Five times a year we need the gripping piece for the end of a forearm strap, which closes on the loop-faced outside of the same strap. The strap is 36 mm wide and ends in a half circle of 18 mm radius; measured from that circle's centre, a sewn box 24 mm across runs from 8 mm toward the tip to 20 mm back, and a seam follows the strap's rim 2.5 mm inside it. A knock on the device pulls this end along the strap with up to 30 N, and the wearer must still be able to peel it open by hand.

The strap already has a loop face, so the mating piece is hook tape, 1 mm thick and cut to a flat outline. The pull is in shear, where I count on 6 N per cm².

The outline follows the strap 1 mm inside its edge: 34 mm wide with a round end of 17 mm radius. The hooks then don't reach past the edge to scratch the skin, and the rim seam still catches the patch 1.5 mm inside its own edge. It runs 22.5 mm back from the circle's centre, which puts its square end 2.5 mm beyond the box's rear seam, so that seam holds it too.

The area is 22.5 x 34 plus the half circle, about 12 cm². That gives some 73 N against the 30 N needed, and the patch still peels from its tip.

The part in OpenSCAD (millimetres):

```openscad
// Hook patch.

$fn = 96;

STRAP_W = 36;
SEAM_IN = 2.5;
PATCH_T = 1;
PATCH_IN = 1;
BOX_STITCH = [20, 8, 24];
PATCH_L = BOX_STITCH[0] + SEAM_IN;

linear_extrude(PATCH_T)
    union() {
        circle(r = STRAP_W / 2 - PATCH_IN);
        translate([-PATCH_L, -(STRAP_W / 2 - PATCH_IN)])
            square([PATCH_L, STRAP_W - 2 * PATCH_IN]);
    }
```
